This piece is the back of a toy robot's torso, from neck to crotch, and the base on which the works are assembled. Positions are (sideways, height above the floor); depths are from the joint plane with chest and pelvis.

- Front shells: bosses for 2.6 mm screws end 4.2 ahead of the plane at (±44, 258), (±40, 208), (±31.5, 181), (0, 138).
- Shoulder shafts on the plane at height 244: Ø12 at 56 to 57.6 sideways, Ø15 at 27.4. A pull on a fist puts about 120 and 75 N on this half of them.
- Hip plates: they fill openings in the side walls from height 145.3 to 165.5, 13 deep; their inner faces lie 26.6 from the middle.
- Rocker: upright Ø5.6 pivots, 10 ahead of the plane, height 166.5; it is lowered in by 4.4.
- Circuit board: holes at (±26, 227) and (±26, 208), rear face 21.5 deep, with the charging socket at (33.5, 222.5), its lamp at (33.5, 216) and the battery socket at (-17.2, 214.5) on it; plus is the robot's left.
- Battery 33 × 30 × 6, changed only with a tool; speaker Ø27.
- Head: its floor, bored Ø14.5, lies from height 271.2 to 273; pull 90 N. It turns 30° each way, until a notch in the floor's rear, 13 wide and 11.5 deep, meets a lug on the neck; twist 0.45 N m. A 10 × 2 rubber ring round the neck at height 281.4 brakes it, and the neck's tip holds a 5 mm lamp by its flange, from height 290 to 291. 100,000 a year.

Bearings for neck, arms, hips and rocker must line up, so they all lie in one shell. It is injection moulded in ABS with 1.8 mm walls, and the works are laid in from the open front.

Ribs with half-bores carry the shafts. The outer shoulder wall sees 120 N on 1.8 × 6 mm, about 11 MPa. The rocker's ribs are channels, so they don't buckle, and the upper one sits 4.4 mm higher to let the rocker drop in. Buttressed walls back up the hip plates.

The battery bay is 43 × 35 mm and 7.3 deep. The strip beside the pack takes its leads and plug, and a 4 mm fence keeps the pack off the socket.

The door's tab goes under a lip that the core forms through the bay. Its screw runs in a steel nut, pressed in from inside. The pocket's rim is heat-staked over the nut, so a screwdriver can't push it out.

Screw wells reach 5 mm over the joint, and slots let the speaker sound.

The model, in CadQuery:

```python
"""Back shell, as it lies in the mould: X to the robot's right, Y up from the floor, Z back from the joint plane."""

import math
from functools import cache
from itertools import combinations
import cadquery as cq

WALL = 1.8
RIB = 1.3
DRAFT, CORE_DRAFT = 1.2, 0.6
GROOVE = 0.45
GROOVE_WIDTH = 0.7
BLEND = 1
PAST, ABOVE = 0.3, 60  # how far a hollow reaches under the parting, and a cutter over it
PLAY = 0.25
BIG, SMALL = (2.6, 8, 4.9), (2.2, 6.5, 4.2)  # tapping screws: thread, length, head
SPIGOT, SEAT = 0.8, 2.4  # a boss enters its well so far; the screw head bears so far from the well's end
LONG_WELL, PILOT_DEPTH = 5, 9  # in deep shells the wells reach over the parting; a pilot hole is cored so many diameters deep
SHOULDER_Z = 244
HIP_Y = -10
ROCKER_Z = 166.5
ROCKER_PIN = 5.6
ROCKER_SLEEVE = 5.5
ROCKER_LIFT = 4.4
ROCKER_RIB = 1.5
HELMET_FOOT = 271.2
NECK_POST = [(266, 7), (273.4, 7), (273.6, 9.5), (275.2, 9.5), (275.4, 7), (277.5, 7), (278.5, 6), (280.1, 6), (280.2, 5.2), (282.6, 5.2), (282.7, 6), (284.5, 6), (286, 4.8), (292.1, 4.8), (292.4, 2.55)]
NECK_BORE = [(264, 5.2), (276, 5.2), (278, 3.7), (281.6, 3.7), (281.8, 2.3), (289.95, 2.3), (289.95, 3), (291.05, 3), (291.05, 2.55), (294, 2.55)]
NECK_LUG = 3
NECK_LUG_AT = 9.5
TRUNK = [(31, 270.4, 0), (53, 266.6, 0), (55, 263, 0), (55, 215, 0), (41, 190, 0), (34, 176, 0), (30, 268, 7), (53, 265, 9), (54, 258, 12), (48, 248, 22), (14, 236, 36), (37, 217, 29), (16, 197, 35.5), (14, 176, 33), (39, 190, 11), (33, 198, 22.5)]
RIDGE = [(14, 240.5, 40), (15.7, 233, 41.7), (48.5, 250.3, 23.2), (28, 253, 21.5), (10, 249.3, 29), (17, 226, 38.5), (35, 228, 29)]
PECS = [(18.6, 231, 41.3), (34.7, 230.6, 37.5), (39, 216.8, 31.5), (18, 205, 40), (16.2, 197, 36.8), (39, 238, 22)]
FLANK = [(48.5, 249.5, 22.5), (43, 218, 28.5), (51.4, 194, 7), (51.4, 193.5, 0), (56.7, 204, 0), (56.7, 223, 0), (53.5, 240, 0), (53, 221, 16), (36, 222, 20), (38, 245, 22), (45.5, 199.5, 6)]
VENT_BLOCK = [(44.5, 266.3, 15.5), (30.5, 268, 14.5), (45.2, 250, 22.8), (26.5, 250, 22.8), (49, 267.6, 0), (30, 271, 0)]
NECK_BASE = [(20, 270.9, 0), (18, 270.6, 14), (7, 270.4, 21), (7.5, 266.5, 23.5), (5, 257, 27.5), (19, 262, 15), (18, 254, 14)]
SHOULDER_RING, RING_FACE = 17, 57.6
PELVIS = [(31, 186, 0), (31, 143, 0), (30.8, 144, 20), (27, 153, 27), (27, 179, 23.2), (30.7, 179, 17), (12, 180, 32), (12, 150, 31.5), (24, 140, 20), (24, 139, 0)]
BELT = [(40.5, 188, 0), (40.5, 174, 0), (40.2, 184.9, 14), (40, 174, 18), (27, 181.8, 28), (26, 174, 27.6), (14, 180.2, 35.2), (14, 174, 34.5)]
CROTCH = [(20, 149, 30.3), (20, 179, 30.3), (19.6, 131.5, 21.5), (21, 131, 0), (23.5, 141, 0), (12, 149, 33), (12, 179, 33)]
BACK_DEPTH = 0.8  # the back repeats the front's blocks, flatter
PACK_FACE = 34
BACKPACK = [(17, 265, PACK_FACE), (28.5, 250, PACK_FACE), (28.5, 204, PACK_FACE), (24, 194, PACK_FACE), (16, 187, PACK_FACE), (33, 252, 18), (32, 200, 16), (29, 195, 16), (19, 268, 21)]
BACK_BELT = [(40.4, 187.5, 0), (40.4, 174, 0), (38, 186.5, 19), (38, 174, 19), (26, 186.5, 24), (26, 174, 24)]
BACK_FLANK = [(56.4, 222.5, 0), (56.4, 204.3, 0), (55.5, 222, 29), (55.5, 206, 28), (51, 194.3, 0), (50, 196, 16), (44, 246, 30), (24, 246, 31.5), (24, 200, 31.5), (43, 201, 30), (52, 240, 26)]
BACK_YOKE = [(31, 270.2, 0), (52.5, 266.3, 0), (53.5, 236, 0), (29, 269.7, 21), (51.5, 266, 18), (52.8, 258, 21), (49, 250, 27), (24, 259, 29.5), (24, 238, 29.5), (49, 238, 27)]
CHEST_SCREWS, PELVIS_SCREWS = [(-44, 258), (44, 258), (-40, 208), (40, 208)], [(-31.5, 181), (31.5, 181), (0, 138)]
RING_SEAM = 56.3
CRANK_RIB_X = 27.4
CRANK_HUB = 15
CRANK_JOURNAL = 12
HIP_PLATE_X = 26.6
HIP_WINDOW = (-17, 13, 145.3, 165.5)  # front, back, bottom, top
SPEAKER = 27
SPEAKER_Z = 248.5
BAY = (43, 35)
BAY_Z = 214.5
BAY_DEPTH = 7.3
PACK = (33, 30, 6)
FENCE_Z, FENCE_HEIGHT = 207.8, 4  # keeps the pack off its socket
DOOR_SCREW_Z = 192.5
DOOR_TAB = 10
DOOR_THREAD = 2.5
NUT_FLATS, NUT_THICK, NUT_DEPTH = 5, 2, 3.5  # ISO 4032 M2.5; the undone thread has room between nut and door
NUT_LIP, NUT_LIP_BORE = 0.8, 3.8  # heat-staked over the nut
MAIN_Z, MAIN_Y, MAIN_HOLES = 213, 21.5, [(-26, 14), (26, 14), (-26, -5), (26, -5)]
PACK_SOCKET = (-17.2, 1.5)
PACK_POLES = 5  # two contacts each for plus and minus, one for the thermistor
USB_AT = (33.5, 9.5)
USB_SHELL = (8.94, 3.26)
CHARGE_LAMP_AT, CHARGE_PINHOLE = (33.5, 3), 2
SOCKET_PITCH = 2


def pair(points):
    """The points and their mirror images across the middle."""
    return [*points, *((-p[0], *p[1:]) for p in reversed(points) if p[0])]


def other(points):
    return [(-p[0], *p[1:]) for p in points]


def oblong(x0, x1, y0, y1):
    return [(x0, y0), (x1, y0), (x1, y1), (x0, y1)]


def gathered(shapes):
    """Several solids on one stack."""
    return cq.Workplane().newObject([solid for shape in shapes for solid in shape.solids().vals()])


def one(shapes):
    """Several solids as one body."""
    return cq.Workplane().union(gathered(shapes), clean=False)


def polyhedron(rims):
    """A solid from the corners of each of its faces."""
    faces = [cq.Face.makeFromWires(cq.Wire.makePolygon(rim, close=True)) for rim in rims]
    return cq.Workplane(obj=cq.Solid.makeSolid(cq.Shell.makeShell(faces)))


def dot(a, b):
    return a[0] * b[0] + a[1] * b[1] + a[2] * b[2]


@cache
def hull_planes(points):
    """Normal and distance of each facet round these corners; upright facets lean in by the draft."""
    corners, planes, lean = sorted({*points, *((x, y, 0) for x, y, _ in points)}), {}, math.radians(DRAFT)
    for a, b, c in combinations(corners, 3):
        u, v = [q - p for p, q in zip(a, b)], [q - p for p, q in zip(a, c)]
        n = (u[1] * v[2] - u[2] * v[1], u[2] * v[0] - u[0] * v[2], u[0] * v[1] - u[1] * v[0])
        size = math.hypot(*n)
        for normal in ([way * k / size for k in n] for way in (1, -1) if size > 1e-9):
            far = dot(normal, a)
            if normal[2] > -0.5 and all(dot(normal, p) < far + 1e-7 for p in corners):
                if normal[2] < math.sin(lean):
                    k = math.cos(lean) / math.hypot(*normal[:2])
                    normal, far = (normal[0] * k, normal[1] * k, math.sin(lean)), far * k
                planes[tuple(round(k, 5) for k in normal)] = (tuple(normal), far)
    return list(planes.values())


def facets(points, inset=0.0):
    """A faceted block that stands on the parting plane; with an inset, the hollow inside it."""
    planes = [(n, far - inset) for n, far in hull_planes(tuple(points))] + [((0, 0, -1), PAST * (inset > 0))]
    rims = []
    for normal, far in planes:
        sheet = cq.Plane(cq.Vector(normal) * far, normal=normal)
        rim = [sheet.toWorldCoords((u * 900, v * 900)).toTuple() for u, v in oblong(-1, 1, -1, 1)]
        for n, limit in (p for p in planes if p[0] != normal):
            kept = []
            for a, b in zip(rim, rim[1:] + rim[:1]):
                over_a, over_b = dot(n, a) - limit, dot(n, b) - limit
                kept += [a] * (over_a <= 0)
                if over_a * over_b < 0:
                    kept.append(tuple(p + (q - p) * over_a / (over_a - over_b) for p, q in zip(a, b)))
            rim = kept
        rim = [a for a, b in zip(rim, rim[1:] + rim[:1]) if math.dist(a, b) > 1e-6]
        if len(rim) > 2:
            rims.append(rim)
    return polyhedron(rims)


def blended(points, inset=0.0):
    """A faceted block whose outer edges are rounded off."""
    if inset:
        return facets(points, inset)
    shells = facets(points, BLEND).val().shell([], BLEND).Shells()
    outer = max(shells, key=lambda shell: shell.Area())
    return cq.Workplane(obj=cq.Solid.makeSolid(outer)).intersect(slab())


def grown(outline, by):
    """An outline moved outward, with mitred corners."""
    way = math.copysign(1, sum(a[0] * b[1] - a[1] * b[0] for a, b in zip(outline, outline[1:] + outline[:1])))
    out = []
    for a, b, c in zip(outline[-1:] + outline[:-1], outline, outline[1:] + outline[:1]):
        u, v = (cq.Vector(b) - cq.Vector(a)).normalized(), (cq.Vector(c) - cq.Vector(b)).normalized()
        k = way * by / (1 + u.dot(v))
        out.append((b[0] + k * (u.y + v.y), b[1] - k * (u.x + v.x)))
    return out


def prism(outline, z0=-1, z1=ABOVE, draft=0.0):
    """An outline at z0 carried to z1; a positive draft narrows it on the way."""
    near, far = [(*p, z0) for p in outline], [(*p, z1) for p in grown(outline, -abs(z1 - z0) * math.tan(math.radians(draft)))]
    sides = [[near[k - 1], near[k], far[k], far[k - 1]] for k in range(len(near))]
    return polyhedron([near, far, *sides])


def rod(at, d, z0=-1, z1=ABOVE, draft=0.0):
    """A round of diameter d at z0, carried to z1; a positive draft narrows it on the way up."""
    if not draft:
        return cq.Workplane("XY", origin=(*at, z0)).circle(d / 2).extrude(z1 - z0)
    end = d / 2 - (z1 - z0) * math.tan(math.radians(draft))
    return cq.Workplane(obj=cq.Solid.makeCone(d / 2, end, z1 - z0, cq.Vector(*at, z0), cq.Vector(0, 0, 1)))


def turned(profile, plane):
    """A round body about the plane's x axis, from its (along, radius) points."""
    rim = list(dict.fromkeys([(profile[0][0], 0), *profile, (profile[-1][0], 0)]))
    return cq.Workplane(plane).polyline(rim).close().revolve(360, (0, 0), (1, 0))


def across(y, z=0):
    return cq.Plane((0, y, z), xDir=(1, 0, 0), normal=(0, 1, 0))


def upright(x=0, z=0):
    return cq.Plane((x, 0, z), xDir=(0, 1, 0), normal=(-1, 0, 0))


def slab():
    """All that lies over the parting plane."""
    return cq.Workplane("XY", origin=(0, 100, 0)).box(400, 600, 2 * ABOVE, centered=(True, True, False))


def drum(y, x0, x1, radius, inset=0.0):
    """Half a barrel that lies across the parting, with drafted ends."""
    ends = facets([(x, v, radius + 2) for x, v in oblong(x0, x1, y - radius - 2, y + radius + 2)], inset)
    return turned([(x0 - 1, radius - inset), (x1 + 1, radius - inset)], across(y)).intersect(ends)


def within(skin, *features, wall=WALL):
    """Bosses and ribs, ended in the middle of the wall."""
    return one(features).cut(slab().cut(skin(wall / 2)))


def rib(outline, start=0.0):
    return prism(outline, start, ABOVE, -CORE_DRAFT)


def tube(at, outer, bore, start):
    """A cored post that hangs from the wall down to start, with a lead-in."""
    mouth = rod(at, bore + 0.6, start, start + 0.3, 45)
    pilot = rod(at, bore, start, start + PILOT_DEPTH * bore, CORE_DRAFT)
    return rod(at, outer, start, ABOVE, -CORE_DRAFT).cut(pilot).cut(mouth)


def boss(at, screw, start):
    return tube(at, 2 * screw[0] + 0.3, 0.8 * screw[0], start)


def well_wall(at, screw, reach):
    """The tube round a sunk screw, with the recess that pilots its boss."""
    return rod(at, screw[2] + 2.8, -reach, ABOVE, -CORE_DRAFT).cut(rod(at, 2 * screw[0] + 0.5, -reach, SPIGOT - reach))


def well(at, screw, reach=0):
    return rod(at, screw[2] + 0.5, SEAT - reach, ABOVE, -CORE_DRAFT).union(rod(at, screw[0] + 0.3, -reach, SEAT + 1))


def torso_blocks(inset, depth):
    blocks = [pair(TRUNK), pair(RIDGE), pair(PECS), FLANK, other(FLANK), VENT_BLOCK, other(VENT_BLOCK), pair(NECK_BASE), pair(PELVIS), pair(BELT), pair(CROTCH)]
    ring = drum(SHOULDER_Z, 42, RING_FACE, SHOULDER_RING, inset)
    return [*(blended([(x, y, h * depth) for x, y, h in block], inset) for block in blocks), ring, ring.mirror("YZ")]


@cache
def back_skin(inset):
    return one([*torso_blocks(inset, BACK_DEPTH), *(blended(block, inset) for block in (pair(BACKPACK), pair(BACK_YOKE), pair(BACK_BELT), BACK_FLANK, other(BACK_FLANK)))])


def neck_post():
    return turned(NECK_POST, upright()).intersect(slab())


def neck_bore():
    return turned(NECK_BORE, upright())


def shoulder_bores():
    return [turned([(side * 50, CRANK_JOURNAL / 2 + 0.15), (side * 60, CRANK_JOURNAL / 2 + 0.15)], across(SHOULDER_Z)) for side in (1, -1)]


def ring_seams():
    """A groove round each shoulder ring."""
    band = lambda side, radius: turned([(side * (RING_SEAM + way * GROOVE_WIDTH / 2), radius) for way in (-1, 1)], across(SHOULDER_Z))
    return [band(side, SHOULDER_RING + 0.2).cut(band(side, SHOULDER_RING - GROOVE)) for side in (1, -1)]


def crank_ribs():
    """The inner bearings of the shoulder cranks."""
    bore = turned([(-40, CRANK_HUB / 2 + 0.1), (40, CRANK_HUB / 2 + 0.1)], across(SHOULDER_Z))
    return [rib(oblong(x - WALL / 2, x + WALL / 2, SHOULDER_Z - 11.8, SHOULDER_Z + 11.8)).cut(bore) for x in (CRANK_RIB_X, -CRANK_RIB_X)]


def rocker_ribs(axis_height, lift=0):
    """The bearings of the rocker, over and under its sleeve: channels, so that they don't buckle. The back shell's upper one leaves room to lift it."""
    bore = turned([(150, ROCKER_PIN / 2 + 0.1), (190, ROCKER_PIN / 2 + 0.1)], upright(0, axis_height))
    channel = pair([(6, 0), (6, ROCKER_RIB + 4), (6 - RIB, ROCKER_RIB + 4), (6 - RIB, ROCKER_RIB)])
    return [rib([(x, ROCKER_Z + way * (ROCKER_SLEEVE + 0.2 + lift * (way > 0) + y)) for x, y in channel], axis_height).cut(bore) for way in (1, -1)]


def neck_ribs():
    """They carry a pull on the head into the chest's walls."""
    return [rib(side(oblong(NECK_BORE[0][1] + 0.6, NECK_BORE[0][1] + 0.6 + RIB, 263, 272))) for side in (list, other)]


def hip_windows(reach):
    return [prism(oblong(side * 27.5, side * 33, *HIP_WINDOW[2:]), 0, reach, CORE_DRAFT) for side in (1, -1)]


def hip_braces():
    """A buttressed wall behind each hip plate, which keeps it from tilting."""
    x, low, high = HIP_PLATE_X - 0.2, 146.5, 166
    wall, buttresses = oblong(x - ROCKER_RIB, x, low, high), [oblong(x - 6.5, x - 0.5, z, z + RIB) for z in (low + 0.2, high - 0.2 - RIB)]
    return [rib(side(outline), start) for outline, start in ((wall, 5), *((buttress, 8.7) for buttress in buttresses)) for side in (list, other)]


def bay(size, z, face, depth):
    return prism(oblong(-size[0] / 2, size[0] / 2, z - size[1] / 2, z + size[1] / 2), face - depth, face + 2, -DRAFT)


def tab_slot(y, face):
    """The window under the lip that holds a door's tab."""
    return prism(oblong(-DOOR_TAB / 2 - 0.3, DOOR_TAB / 2 + 0.3, y - 2, y + 1.8), face - WALL, -1, -DRAFT)


def nut_seat(y, face):
    """A block behind the wall; the door's nut is pressed into it from inside, and bears on its floor.
    The pocket's rim is then staked over the nut, and takes the screwdriver's push.
    It is drawn staked; the mould leaves the pocket open to the inside."""
    back = face - NUT_DEPTH - NUT_THICK
    nut = cq.Workplane("XY", origin=(0, y, back)).polygon(6, 2 * (NUT_FLATS - 0.06) / math.sqrt(3)).extrude(NUT_THICK)
    block = rib(oblong(-4.3, 4.3, y - 4, y + 3.6), back - NUT_LIP)
    return block.cut(nut).cut(rod((0, y), NUT_LIP_BORE, back - NUT_LIP, back))


def door_screw_hole(y, face):
    return rod((0, y), DOOR_THREAD + 0.4, face - NUT_DEPTH, face + 1, -CORE_DRAFT)


def upright_slot(at, size, z0, z1):
    """A slot with round ends, its length along Y."""
    outline = cq.Sketch().rect(size[1], size[0]).vertices().fillet(size[1] / 2 - 0.01)
    return cq.Workplane("XY", origin=(*at, z0)).placeSketch(outline).extrude(z1 - z0)


def back_holes():
    """Speaker slots, the pack's bay with its fence and the window for its socket, the charging port with its lamp's pinhole, and the screw wells."""
    slots = [prism(oblong(-half, half, SPEAKER_Z + y - 0.75, SPEAKER_Z + y + 0.75), PACK_FACE - WALL - 0.5) for y, half in ((-7, 6), (-3.5, 9), (0, 10), (3.5, 9), (7, 6))]
    x, z = -PACK_SOCKET[0], MAIN_Z + PACK_SOCKET[1]
    socket_window = prism([(x + v, z + u) for u, v in socket_plan(PACK_POLES, -0.5)], PACK_FACE - BAY_DEPTH - 1.4, PACK_FACE)
    port = upright_slot((-USB_AT[0], MAIN_Z + USB_AT[1]), [size + 2 * PLAY for size in USB_SHELL], MAIN_Y + 5, PACK_FACE)
    pinhole = rod((-CHARGE_LAMP_AT[0], MAIN_Z + CHARGE_LAMP_AT[1]), CHARGE_PINHOLE, MAIN_Y + 5, PACK_FACE)
    edge, floor = PACK[0] - BAY[0] / 2 + 0.6, PACK_FACE - BAY_DEPTH
    fence = prism(oblong(edge, edge + RIB, FENCE_Z, BAY_Z + BAY[1]), floor, floor + FENCE_HEIGHT, DRAFT)
    return [*slots, bay(BAY, BAY_Z, PACK_FACE, BAY_DEPTH).cut(fence), socket_window, port, pinhole, door_screw_hole(DOOR_SCREW_Z, PACK_FACE), *(well(at, BIG, LONG_WELL) for at in CHEST_SCREWS + PELVIS_SCREWS)]


def socket_plan(count, inset):
    half = (SOCKET_PITCH * count + 1.9) / 2 - inset
    return oblong(-half, half, inset - 2.8, 1.7 - inset)


skin, inner = back_skin, PACK_FACE - WALL

lug = [(-NECK_LUG / 2, 0), (NECK_LUG / 2, 0), (NECK_LUG / 2, NECK_LUG_AT + 0.8), (0, NECK_LUG_AT + NECK_LUG / 2), (-NECK_LUG / 2, NECK_LUG_AT + 0.8)]
neck_lug = cq.Workplane("XZ", origin=(0, HELMET_FOOT - 1.5, 0)).polyline(lug).close().extrude(-4.2)
back = skin(0).union(neck_post()).union(neck_lug)
back = back.cut(gathered([skin(WALL), *ring_seams()]))

bay_walls = rib(oblong(-BAY[0] / 2 - 1.4, BAY[0] / 2 + 1.4, BAY_Z - BAY[1] / 2 - 1.4, BAY_Z + BAY[1] / 2 + 1.4), PACK_FACE - BAY_DEPTH - 1.4)
speaker_ring = rod((0, SPEAKER_Z), SPEAKER + 2.6, inner - 2.5, ABOVE, -DRAFT).cut(rod((0, SPEAKER_Z), SPEAKER + 0.2))
board_posts = [boss((x, MAIN_Z + y), SMALL, MAIN_Y) for x, y in MAIN_HOLES]
x, y = PELVIS_SCREWS[1]
ties = [rib(side(oblong(x - 2.6, x + 2.9, y + 2.8, y + 6)), 6) for side in (list, other)] + [rib(oblong(u - 2, u + 2, v - 6.2, v - 3.2)) for u, v in PELVIS_SCREWS]
ties += [rib(side(oblong(u - 3.8, u - 1.6, MAIN_Z + v - 1.4, MAIN_Z + v + 1.4)), PACK_FACE - BAY_DEPTH) for u, v in MAIN_HOLES[1::2] for side in (list, other)]
well_walls = [well_wall(at, BIG, LONG_WELL) for at in CHEST_SCREWS + PELVIS_SCREWS]
fittings = [bay_walls, speaker_ring, *ties, *board_posts, nut_seat(DOOR_SCREW_Z, PACK_FACE), *crank_ribs(), *neck_ribs(), *rocker_ribs(HIP_Y, ROCKER_LIFT), *hip_braces()]
back = back.union(within(skin, *fittings, *well_walls))

back = back.cut(gathered([neck_bore(), *shoulder_bores(), *hip_windows(HIP_WINDOW[1]), tab_slot(BAY_Z + BAY[1] / 2, PACK_FACE), *back_holes()]))

result = back
```
